Design the front frame that clamps a switch to a cabinet door and seals it to IP65; 20,000 a year. Datum: its rear plane and the shaft axis.

- Door: up to 3 mm thick, with 5 mm holes on a 68 mm square and a 22.5 mm hole at the centre. Screws 4.2 mm, heads 8 mm, each with a 4.5 x 1 mm O-ring.
- Foam gasket: 82 mm square, 2.5 mm thick, to be squeezed to 1.7 mm, with 8 mm holes at the screws.
- Legend plate: 85 mm square, 2 mm thick, front face at 7.8 mm. Its 10 mm wide tabs, one a side, project 0.8 mm and must snap in. Its 37.4 mm centre hole has a 6.4 mm wide keyway at six o'clock, out to 20.5 mm from the axis.
- Handle: a 14 mm spigot with a 2 mm O-ring. A boss 12 mm across, 13.3 mm from the axis and 14 mm up, swings from nine to twelve o'clock. At nine o'clock a 5 mm lock pin comes 12 mm out of it, from 13.8 mm up.
- Switch body: a 6.6 mm slot at nine o'clock, in a collar of 18 to 22 mm diameter. The collar stands 1.5 mm into the door's centre hole, and the slot is 4.5 mm deep from its front.
- Shaft: 8 mm square. A 3 x 16 mm cross pin, its front 1.45 mm up, turns with it behind the frame and keeps the handle from being pulled off.

Stops and lock bear 15 Nm.

The frame carries hand loads, so it is PA6-GF30, moulded with a straight pull. Damp lowers its tensile strength from about 180 to 110 MPa, which is still ample for the stops. It is 90 mm square with a 2.3 mm floor and ribs under the legend plate.

A central ring 13.3 mm high does three jobs. Its 17.1 mm bore squeezes the O-ring by 0.45 mm, after a lead-in of 18°. A blind hole 12 mm deep takes the lock pin, and at other angles the ring blocks it. Two stops, 5 mm high, meet the boss at both ends of the quarter turn. At 15 Nm they take 1,130 N, about 20 MPa in shear.

Collars 1.7 mm high pass through the gasket's holes and limit its squeeze. Recesses under the screw heads hold the O-rings. A 6 mm key enters the body's slot, so the frame fits one way only. Slots beside the rim let it spring over the tabs. A recess 1.8 mm deep behind the bore leaves the cross pin 0.35 mm of end play.

The part in CadQuery (millimetres):

```python
"""Frame."""

import cadquery as cq
from math import cos, radians, sin, tan

DRAFT = 0.6
RIB = 1.5
PLAY = 0.25
SHUT_OFF = 3  # lean of the edges along which a mould's halves shut on each other
CORNER_R = 1.2
THROW = 90
WIDTH = 90
PITCH = 30
CROSS_PIN_L = 16
GASKET_FITTED = 1.7
GASKET, FIXING = 82, 68  # door drilling: four holes of 5 on a 68 square and one of 22.5
DOOR_SCREW_D = 4.2
DOOR_SEAT = 2
GASKET_HOLE = 8
FRAME_H = 8.3
LEGEND, LEGEND_R, LEGEND_T, LEGEND_SEAT = 85, 1.5, 2, 5.8
FRAME_FLOOR = 2.3
FRAME_RIBS = 52
TAB_T = 1
TAB_OUT = 0.8
RIM_SPAN = 44
TAB_LEDGE = LEGEND_SEAT + TAB_T + 0.2
RING_D = 37
RING_H = 13.3
BORE_D = 17.1
BORE_FLOOR = 3.4
THRUST = 1.8
SHAFT_HOLE = 11.6
STOP_H = 5
STOP_ARC = 65
LEAD_ANGLE = 18
BORE_LEAD = 2
LEAD_R = 0.3
COLLAR_IN = 9
COLLAR_OUT = 11
KEY_W = 6
KEY_L = 4.4
GLAND_D = 6.7
GLAND_DEPTH = 0.8
HUB_R = 22.3
PUSH = 12
PIN_X = -13.3
PIN_D = 5
PIN_BLOCK = 12


def level(z):
    return cq.Workplane("XY", origin=(0, 0, z))


def edges_at(piece, z):
    return piece.edges(cq.selectors.BoxSelector((-WIDTH, -WIDTH, z - 0.01), (WIDTH, WIDTH, z + 0.01)))


def round_floor(piece, z, radius=CORNER_R):
    """Rounds the edges of the floors at this level, and the corners that rise from them."""
    return piece.edges().filter(lambda edge: any(abs(end.Z - z) < 0.01 for end in edge.Vertices())).fillet(radius)


def rounded_square(width, radius):
    return cq.Sketch().rect(width, width).vertices().fillet(radius)


def wedge(start, end):
    """A sector about the shaft, which reaches past the ring."""
    angles = [radians(start + (end - start) * k / 3) for k in range(4)]
    return [(0, 0), *[(PITCH * cos(a), PITCH * sin(a)) for a in angles], (0, 0)]


def tab_windows():
    """Slots outside the gasket; they free the rim to spring over the legend plate's tabs."""
    over_tabs = LEGEND + 2 * (TAB_OUT + PLAY)
    inner, outer = GASKET / 2 + 0.3, WIDTH / 2
    slots = (
        level(0)
        .polarArray((inner + outer) / 2, 0, 360, 4)
        .rect(outer - inner, RIM_SPAN)
        .extrude(TAB_LEDGE, taper=SHUT_OFF)
    )
    return slots.intersect(level(0).rect(over_tabs, over_tabs).extrude(FRAME_H, taper=DRAFT))


def at_screws(z):
    return level(z).rarray(FIXING, FIXING, 2, 2)


frame = (
    level(0)
    .placeSketch(rounded_square(WIDTH, 5))
    .extrude(FRAME_H, taper=1)
    .edges(">Z")
    .fillet(1.2)
)
frame = frame.cut(
    level(FRAME_H)
    .placeSketch(rounded_square(LEGEND + 0.3, LEGEND_R + 0.1))
    .extrude(FRAME_FLOOR - FRAME_H, taper=DRAFT)
)
frame = edges_at(frame, FRAME_FLOOR).fillet(CORNER_R)

# Ribs under the legend plate
ribs = (
    level(FRAME_FLOOR)
    .pushPoints([(-FRAME_RIBS / 2, 0), (FRAME_RIBS / 2, 0)])
    .rect(RIB, LEGEND + 2)
    .extrude(LEGEND_SEAT - FRAME_FLOOR, taper=DRAFT)
)
frame = frame.union(ribs).union(ribs.rotate((0, 0, 0), (0, 0, 1), 90))

# Lock ring with the seal's bore and the blind hole for the lock pin
frame = frame.union(level(0).circle(RING_D / 2).extrude(RING_H, taper=DRAFT))
frame = edges_at(frame, FRAME_FLOOR).sort(lambda edge: edge.Length())[-1].fillet(CORNER_R)
hollows = (
    cq.Sketch()
    .circle(RING_D / 2 - 2.2)
    .circle(BORE_D / 2 + 2.2, mode="s")
    .push([(-RING_D / 2, 0)])
    .rect(RING_D, PIN_BLOCK, mode="s")
    .push([(RING_D / 2, 0)])
    .rect(RING_D, RIB, mode="s")
    .push([(0, 0)])
    .rect(RIB, 2 * RING_D, mode="s")
)
frame = frame.cut(level(0).placeSketch(hollows).extrude(RING_H - FRAME_FLOOR, taper=DRAFT))
frame = round_floor(frame, RING_H - FRAME_FLOOR)

# The bore's rim tapers where the seal passes, and both edges of the taper are round
slope = tan(radians(DRAFT))
lead_z = RING_H - BORE_LEAD
bore = (
    cq.Workplane("XZ")
    .polyline(
        [
            (0, BORE_FLOOR),
            (BORE_D / 2, BORE_FLOOR),
            (BORE_D / 2 + (lead_z - BORE_FLOOR) * slope, lead_z),
            (BORE_D / 2 + (RING_H - BORE_FLOOR) * slope + BORE_LEAD * tan(radians(LEAD_ANGLE)), RING_H),
            (0, RING_H),
        ]
    )
    .close()
    .revolve(360, (0, 0, 0), (0, 1, 0))
)
frame = frame.cut(bore)
rim = edges_at(frame, RING_H).sort(lambda edge: edge.Length())[0]
frame = frame.newObject(rim.vals() + edges_at(frame, lead_z).vals()).fillet(LEAD_R)
frame = frame.cut(level(RING_H).center(PIN_X, 0).circle(PIN_D / 2 + 0.3).extrude(-PUSH, taper=DRAFT))

# Stops at off and on meet the boss round the handle's lock pin
stop_section = (
    cq.Sketch()
    .polygon(wedge(180, 180 + STOP_ARC))
    .circle(RING_D / 2 - 1.5, mode="i")
    .circle(BORE_D / 2 + 1.5, mode="s")
    .push([(-HUB_R / 2, 0)])
    .rect(HUB_R, PIN_D + 4, mode="s")
    .push([(PIN_X, 0)])
    .circle(PIN_BLOCK / 2, mode="s")
)
angle = radians(180 + 0.75 * STOP_ARC)
stop = (
    level(RING_H)
    .placeSketch(stop_section)
    .extrude(STOP_H, taper=DRAFT)
    .cut(
        level(RING_H + STOP_H)
        .center(-PIN_X * cos(angle), -PIN_X * sin(angle))
        .circle(RIB)
        .extrude(-STOP_H, taper=DRAFT)
    )
)
half_throw = radians(THROW / 2)
frame = frame.union(stop).union(stop.mirror((sin(half_throw), cos(half_throw), 0), (0, 0, 0)))

# One key sets the frame to the body, the other the legend plate to the frame
key = (
    cq.Sketch()
    .circle(COLLAR_OUT)
    .circle(COLLAR_IN, mode="s")
    .push([(-RING_D / 2, 0)])
    .rect(RING_D, KEY_W, mode="i")
)
frame = frame.union(level(0).placeSketch(key).extrude(-KEY_L, taper=DRAFT))
key_y0, key_y1 = -RING_D / 2 - 1.8, 1 - RING_D / 2
frame = frame.union(
    level(FRAME_FLOOR)
    .center(0, (key_y0 + key_y1) / 2)
    .rect(KEY_W, key_y1 - key_y0)
    .extrude(LEGEND_SEAT + LEGEND_T - FRAME_FLOOR, taper=DRAFT)
)
frame = frame.cut(level(0).circle(CROSS_PIN_L / 2 + 0.6).extrude(THRUST, taper=DRAFT))
frame = frame.cut(level(0).circle(SHAFT_HOLE / 2).extrude(RING_H))
frame = frame.cut(tab_windows())

# Collars round the screws limit the gasket's squeeze, and a ring seals under each head
frame = (
    frame.union(at_screws(0).circle(GASKET_HOLE / 2).extrude(-GASKET_FITTED))
    .cut(at_screws(-GASKET_FITTED).circle(DOOR_SCREW_D / 2 + 0.2).extrude(GASKET_FITTED + FRAME_FLOOR))
    .cut(at_screws(DOOR_SEAT).circle(DOOR_SCREW_D + 0.2).extrude(FRAME_FLOOR))
    .cut(at_screws(DOOR_SEAT).circle(GLAND_D / 2).extrude(-GLAND_DEPTH))
)

result = frame
```
